We need one double gear that works in both the wheel drives and the side brush drives of a robot vacuum. It turns freely on a fixed 2 mm steel pin between two bosses 6.0 mm apart. Heights count from the lower boss.

Except where it follows another of its own kind, it is driven by a nylon pinion of 12 teeth, module 0.5, profile shift +0.3, pressure angle 20°, at heights 0 to 3.6 mm and 12.5 mm away. It drives a wheel of 38 teeth, module 0.5, shift -0.3, also 12.5 mm away, whose teeth start at height 3.1 or 3.2 mm and are 2.5 or 2.6 mm wide. That wheel is nylon in the wheel drives and acetal in the brush drives. Each of the two steps must reduce 3.17:1.

The worst place is the second shaft of a brush drive, where a jam puts 40 mN m through the gear. Input speed at the motor is about 5,000 rpm. The case is greased and closed. Each wheel drive uses one and each brush drive two in series, so six go into each robot, 600,000 a year.

Centre distance and ratio settle the teeth: 38 on the driven wheel and 12 on the pinion, both module 0.5. Twelve teeth at 20° would be undercut, so the pinion is shifted by +0.3. The wheel gets -0.3, which keeps the 12.5 mm centres.

The wheel is 2.5 mm wide and the pinion 3.1 mm, 5.6 mm together, leaving 0.4 mm of end play between the bosses. The two widths also keep the next wheel at least 0.4 mm clear of this one's face when both stand in the middle of their play.

In a jam the pinion's teeth carry 40/3 = 13 N. Over 2.6 mm of contact, with a form factor of 0.3, that is 34 MPa, which acetal bears for short peaks. Acetal also runs well on a steel pin and against the nylon pinion, so the 2.1 mm bore needs no bush. In a brush drive acetal meets acetal twice: between the two in series, and where the second drives the last wheel with up to 40 mN m; wear at both places is to be tested.

Teeth and bore come finished from the injection mould, which 600,000 a year easily repays.

The model, in build123d:

```python
"""First gear. z = 0 is the 38-tooth wheel's end face, 0.2 mm above the lower boss when the gear is in the middle of its play."""

import math
from build123d import *

DRAFT = 0.6
FIRST_GEAR = ((38, 0.5, -0.3, 2.5), (12, 0.5, 0.3, 3.1))
PRESSURE_ANGLE = 20
BACKLASH = 0.08
PIN_D = 2
GEAR_LEAD = 0.25


def polar(r, angle):
    return r * math.cos(math.radians(angle)), r * math.sin(math.radians(angle))


def section(points):
    """A closed profile; a point in a list of its own is the middle of an arc."""
    with BuildSketch() as s:
        with BuildLine():
            for k, here in enumerate(points):
                after = points[(k + 1) % len(points)]
                if isinstance(after, list):
                    ThreePointArc(here, after[0], points[(k + 2) % len(points)])
                elif not isinstance(here, list):
                    Line(here, after)
        make_face()
    return s.face()


def prism(face, z0, z1, slope=DRAFT):
    """Extrudes from z0 to z1; it narrows on the way by the draft."""
    way = math.copysign(1, z1 - z0)
    solid = Solid.extrude(Pos(0, 0, z0) * face, (0, 0, z1 - z0))
    walls = [f for f in solid.faces() if abs(f.normal_at().Z) < 1e-6]
    return solid.draft(walls, Plane((0, 0, z0), z_dir=(0, 0, way)), slope) if slope else solid


def turned(points, x=0, y=0, angle=360, start=90):
    """Revolves a profile in r and z about an upright axis."""
    return Pos(x, y) * Rot(0, 0, start) * Solid.revolve(Plane.XZ * section(points), angle, Axis.Z)


def bore(x, y, d, mouth, end, lead=0.4):
    """A hole for a pin or shaft, with its lead-in."""
    return turned([(0, mouth), (d / 2 + lead, mouth), (d / 2, mouth + math.copysign(lead, end - mouth)), (d / 2, end), (0, end)], x, y)


def flat(shapes):
    return [s for item in shapes for s in (flat(item) if isinstance(item, (list, tuple)) else item.solids())]


def join(*shapes):
    add(flat(shapes))


def cut(*shapes):
    add(flat(shapes), mode=Mode.SUBTRACT)


def teeth(spec, z0):
    """An involute spur wheel, standing on z0 with a tooth on +x."""
    count, module, shift, width = spec
    angle, pitch_r = math.radians(PRESSURE_ANGLE), count * module / 2
    base, root, tip = pitch_r * math.cos(angle), pitch_r - module * (1.25 - shift), pitch_r + module * (1 + shift)
    involute = lambda a: math.tan(a) - a
    half = lambda r: math.degrees((math.pi / 2 + 2 * shift * math.tan(angle) - BACKLASH) / count + involute(angle) - involute(math.acos(min(1, base / r))))
    foot = max(base, root)
    waist = 0.6 * foot + 0.4 * tip
    at = lambda r, side: polar(r, side * half(r))
    tooth = section([at(root - 0.2, -1), at(foot, -1), [at(waist, -1)], at(tip, -1), at(tip, 1), [at(waist, 1)], at(foot, 1), at(root - 0.2, 1)])
    with BuildSketch() as s:
        Circle(root)
        with PolarLocations(0, count):
            add(tooth)
    return prism(s.face(), z0, z0 + width, 0)


def gear_bore(d, length):
    return [bore(0, 0, d, end, length / 2, GEAR_LEAD) for end in (0, length)]


def gear(d, *wheels):
    with BuildPart() as p:
        join([teeth(spec, sum(w[3] for w in wheels[:k])) for k, spec in enumerate(wheels)])
        cut(gear_bore(d, sum(w[3] for w in wheels)))
    return p.part


result = gear(PIN_D + 0.1, *FIRST_GEAR)
```
